- Joins shaft, magnet ring and propeller of an outrunner motor. 12,000 a year.
- Datum: motor axis; z up from the motor's seat, mm.
- Shaft: 5.23 diameter, pressed in, with a 6.8 collar whose top is at z 15.8.
- The propeller hub sits at z 18.5, is clamped by an M5 nut, and must not slip.
- Steel ring: bore 26.4, outside 28.4, from z 5.8 to 15.1, pressed on.
- Inside the ring, 14 magnets are bonded, each 21° of arc and 1.47 thick, with tops at z 13.6. They need even spacing while the glue sets.
- Fixed windings reach z 15.1 out to radius 10.5. They run hot and need air.
- Over the rim, the propeller blades come down to z 17.7.
- Torque 0.22 N m at peak; 30,000 rpm loaded, 48,000 free on a full battery.

At these speeds runout matters most. Bore, dish and spigot are therefore turned in one chucking from 7075-T6 bar. A casting would need the same turning afterwards.

The spigot is 26.44 mm, 0.04 tight in the steel ring, and the bore is 5.2 mm, 0.03 tight on the shaft. Fourteen notches in the spigot's end leave teeth about 1 mm wide, which space the magnets with 0.2° of play on each side.

The underside is flat at z 15.8, 0.7 mm above the windings. Five spokes, each with a 1.6 mm slot, leave large windows for air. Peak torque is only 18 N at radius 12, shared by the five. The top slopes down from the hub to z 16.4 at the spokes' points, more than 1 mm below the blades, and the rim between them is lower still.

Sixteen radial grooves, 0.25 mm deep, bite into the propeller's hub.

CAD program (FreeCAD, mm):

```python
"""Bell."""

import math
import FreeCAD as App
import Part
from FreeCAD import Vector

MAGNET_ARC = 21
POLES = 14
BELL_D = 28.4
RING_BORE = 26.4
RING_TOP = 15.1
MAGNET_TOP, COMB_Z, COMB_PLAY = 13.6, 12.1, 0.2  # the spigot's teeth stand between the magnets; degrees of play on each side
RIM_BORE, RIM_TOP, DISH_Z, DISH_D, SPOKE_TOP, SEAT_Z, SEAT_D = 24.6, 15.8, 15.8, 21, 18.2, 18.5, 12.6
SPOKES, SPOKE_ROOT_W, SPOKE_TIP_W, SPOKE_POINT_W, SPOKE_POINT_Z, SPOKE_SLOT, WINDOW_IN, WINDOW_OUT = 5, 5, 3.6, 1, 16.4, 1.6, 6.8, 12.2
SHAFT_SEAT_D = 5.2
RING_PRESS = 0.04
SERRATIONS, SERRATION_DEPTH = 16, 0.25  # they grip the propeller's hub


def outline(points):
    """A face with straight sides."""
    return Part.Face(Part.makePolygon(points + points[:1]))


def prism(corners, start, end):
    return outline([Vector(x, y, start) for x, y in corners]).extrude(Vector(0, 0, end - start))


def polar(r, degrees):
    return r * math.cos(math.radians(degrees)), r * math.sin(math.radians(degrees))


def on_arm(angle, along, across=0):
    """A point given along and across a line that leaves the centre at an angle in degrees."""
    (ax, ay), (bx, by) = polar(along, angle), polar(across, angle + 90)
    return ax + bx, ay + by


def turned(profile):
    """A solid about z from corners (radius, z)."""
    return outline([Vector(r, 0, z) for r, z in profile]).revolve(Vector(0, 0, 0), Vector(0, 0, 1), 360)


def around(shape, count):
    """Copies of a shape, evenly spaced about z."""
    return [shape.rotated(Vector(0, 0, 0), Vector(0, 0, 1), 360 * k / count) for k in range(count)]


SPIGOT_R = (RING_BORE + RING_PRESS) / 2
BELL_OUTSIDE = [(SEAT_D / 2, SEAT_Z), (SEAT_D / 2, SPOKE_TOP), (DISH_D / 2, 17.5), (BELL_D / 2, SPOKE_POINT_Z), (BELL_D / 2, RING_TOP)]
BELL_INSIDE = [(RIM_BORE / 2, COMB_Z), (RIM_BORE / 2, 15), (DISH_D / 2, DISH_Z), (SHAFT_SEAT_D / 2 + 0.3, DISH_Z), (SHAFT_SEAT_D / 2, DISH_Z + 0.3), (SHAFT_SEAT_D / 2, SEAT_Z)]


def bell_window():
    """One window between two spokes."""
    ring = Part.makeCylinder(WINDOW_OUT, SEAT_Z).cut(Part.makeCylinder(WINDOW_IN, SEAT_Z))
    flank = [(WINDOW_IN - 2, SPOKE_ROOT_W / 2 + 0.2), (WINDOW_OUT + 1, SPOKE_TIP_W / 2)]
    other = [on_arm(360 / SPOKES, x, -y) for x, y in flank[::-1]]
    window = ring.common(prism(flank + [polar(BELL_D, 180 / SPOKES)] + other, 0, SEAT_Z)).Solids[0]
    return window.makeFillet(0.9, [e for e in window.Edges if e.BoundBox.ZLength > SEAT_Z / 2])


def spoke_slot():
    """The slot of the spoke on the x axis."""
    r = SPOKE_SLOT / 2
    start, end = WINDOW_IN, WINDOW_OUT - 0.4
    wire = Part.Wire([
        Part.LineSegment(Vector(start + r, -r, 0), Vector(end - r, -r, 0)).toShape(),
        Part.Arc(Vector(end - r, -r, 0), Vector(end, 0, 0), Vector(end - r, r, 0)).toShape(),
        Part.LineSegment(Vector(end - r, r, 0), Vector(start + r, r, 0)).toShape(),
        Part.Arc(Vector(start + r, r, 0), Vector(start, 0, 0), Vector(start + r, -r, 0)).toShape(),
    ])
    return Part.Face(wire).extrude(Vector(0, 0, SEAT_Z))


def rim_step():
    """Where the rim lies lower than two spokes' points."""
    flank = [(WINDOW_OUT - 2.2, SPOKE_TIP_W / 2 + 0.8), (BELL_D / 2 + 1, SPOKE_POINT_W / 2)]
    other = [on_arm(360 / SPOKES, x, -y) for x, y in flank[::-1]]
    return prism(flank + [polar(BELL_D * 0.7, 180 / SPOKES)] + other, RIM_TOP, RIM_TOP + SEAT_Z)


def magnet_notch():
    return prism([(0, 0), *[polar(BELL_D / 2 + 1, angle) for angle in (-COMB_PLAY, MAGNET_ARC + COMB_PLAY)]], 0, MAGNET_TOP)


part = turned(BELL_OUTSIDE + [(SPIGOT_R, RING_TOP), (SPIGOT_R, COMB_Z + 0.3), (SPIGOT_R - 0.3, COMB_Z)] + BELL_INSIDE)
part = part.cut(around(magnet_notch(), POLES))
part = part.cut(around(rim_step(), SPOKES))
part = part.cut(around(bell_window(), SPOKES) + around(spoke_slot(), SPOKES))

groove_start, groove_end = SHAFT_SEAT_D / 2 - 0.3, SEAT_D / 2 + 0.3
groove = outline([
    Vector(groove_start, 0, SEAT_Z - SERRATION_DEPTH),
    Vector(groove_start, SERRATION_DEPTH + 0.1, SEAT_Z + 0.1),
    Vector(groove_start, -SERRATION_DEPTH - 0.1, SEAT_Z + 0.1),
]).extrude(Vector(groove_end - groove_start, 0, 0))
part = part.cut(around(groove, SERRATIONS))

result = part.removeSplitter()
Part.show(result)
```
